This plate is one inner wall of a folding knife's handle, 118 mm long and 15 mm wide at the waist, and must run flush with the covers outside it. From the blade's pivot, x toward the butt and y toward the spine, 2.5 mm pins pass at (0, 0), (50.9, 4), (66.7, 0.6) and (96.5, -27.2), and a fixed 2 mm dowel ends in it at (8.6, 4.85). A second dowel, on a swinging brush, reaches 1.3 mm into it and must be stopped after 180 degrees, from 51.5 to 231.5 degrees, at 10 mm radius about the last pin. Steel bolsters are soldered outside and have sockets 2.6 mm wide and 0.9 mm deep at (1.5, 6.3), (12, -2), (88, -9) and (78.5, -23.3). Rivets of 1.8 mm at (26.7, 2.6) and (71.2, -7.9) have 2.6 mm, 90 degree heads that must lie flush inside. The pin at (50.9, 4) pushes with 340 N. It gets wet; 20,000 a year.

Blanking suits a flat plate with this many holes at 20,000 a year. I use 1.5 mm stainless 430: it resists damp, blanks cleanly and takes solder. The worst pin bears with 340 N / (2.5 x 1.5 mm) = 91 MPa, well inside its yield.

The smallest hole is 1.8 mm, wider than the sheet is thick, so the punches survive. The bolsters are located by four pegs, 2.5 mm wide and half-sheared 0.8 mm out of the sheet. They enter the sockets with 0.1 mm to spare on width and height, and cost no extra piece.

The brush's dowel runs in a half-round slot 2.6 mm wide. Its ends are set back so that the dowel touches them exactly 180 degrees apart. The slot goes right through, which is simpler than a groove in thin sheet. The two rivet holes are countersunk on the inner face, so nothing stands into the channel where the blade moves.

CAD program (OpenSCAD, mm):

```openscad
// Near liner.

$fn = 96;
ARC_STEPS = 64;  // facets of each long arc
eps = 0.01;

HANDLE = [[-10.5, 10.5, 9], [16.5, 11.5, 190], [64.5, 5.5, 130], [94, -4.5, 34], [110, -19.5, 15.5],
          [99, -44.5, 14.5], [79.5, -34, 25], [67.5, -17, 48], [34, -2.5, 72], [-5, -10, 9]];
LINER_T = 1.5;
PEGS = [[1.5, 6.3], [12, -2], [88, -9], [78.5, -23.3]];
PEG_D = 2.5;
PEG_H = 0.8;
BLADE_PIVOT = [0, 0];  // the pivots are of the bolsters' own steel, peened and polished over with them
BRUSH_PIVOT = [96.5, -27.2];
CENTRE_PIN = [50.9, 4];
REAR_PIN = [66.7, 0.6];
PIN_D = 2.5;
RIVETS = [[26.7, 2.6], [71.2, -7.9]];
RIVET_D = 1.8;
RIVET_FOOT_D = 2.6;  // the 90 degree head inside the liner
STOP_D = 2;
STOP_PLAY = 0.05;
BLADE_STOP = [8.6, 4.85];  // the shut blade's kick lands on this pin, so that no grip drives the point onto the spring
BRUSH_ANGLE = -38.5;
BRUSH_SWING = 180;
STOP_R = 10;  // the holder's stop pin runs in a half-round slot of each liner
SLOT_W = 2.6;
SLOT_END = BRUSH_SWING / 2 - (SLOT_W - STOP_D) / 2 / STOP_R * 180 / PI;

PINS = [BLADE_PIVOT, BRUSH_PIVOT, CENTRE_PIN, REAR_PIN];

function xy(c) = [c[0], c[1]];
function unit(v) = v / norm(v);

// Points on an arc about c, from angle a through the signed angle sweep.
function arc(c, r, a, sweep) =
    [for (i = [0:ARC_STEPS]) c + r * [cos(a + sweep * i / ARC_STEPS), sin(a + sweep * i / ARC_STEPS)]];

// The arc of radius r that rounds corner p between its neighbours.
function rounded(before, p, after, r) =
    let (
        u = unit(before - p),
        v = unit(after - p),
        half = acos(u * v) / 2,
        centre = p + unit(u + v) * r / sin(half),
        start = p + u * r / tan(half) - centre,
        turn = sign(cross(-u, v)) * (180 - 2 * half)
    )
    arc(centre, r, atan2(start[1], start[0]), turn);

// A profile from corners [x, y, radius].
module outline(corners) {
    n = len(corners);
    polygon([
        for (i = [0:n - 1])
            each rounded(xy(corners[(i + n - 1) % n]), xy(corners[i]), xy(corners[(i + 1) % n]), corners[i][2])
    ]);
}

// The half circle that the stop pin sweeps.
module stop_track() {
    translate(BRUSH_PIVOT)
        rotate(BRUSH_ANGLE + 180) {
            polygon(concat(
                arc([0, 0], STOP_R + SLOT_W / 2, -SLOT_END, 2 * SLOT_END),
                arc([0, 0], STOP_R - SLOT_W / 2, SLOT_END, -2 * SLOT_END)
            ));
            for (a = [-SLOT_END, SLOT_END])
                rotate(a)
                    translate([STOP_R, 0])
                        circle(d = SLOT_W);
        }
}

module liner() {
    linear_extrude(LINER_T)
        difference() {
            outline(HANDLE);
            stop_track();
            for (p = PINS)
                translate(p)
                    circle(d = PIN_D);
            translate(BLADE_STOP)
                circle(d = STOP_D + STOP_PLAY);
            for (p = RIVETS)
                translate(p)
                    circle(d = RIVET_D);
        }
}

difference() {
    union() {
        liner();
        for (p = PEGS)
            translate([p[0], p[1], LINER_T - eps])
                cylinder(d = PEG_D, h = PEG_H + eps);
    }
    for (p = PEGS)
        translate([p[0], p[1], -eps])
            cylinder(d = PEG_D, h = PEG_H + eps);
    for (p = RIVETS)
        translate([p[0], p[1], -eps])
            cylinder(r1 = RIVET_FOOT_D / 2 + eps, r2 = 0, h = RIVET_FOOT_D / 2 + eps);
}
```
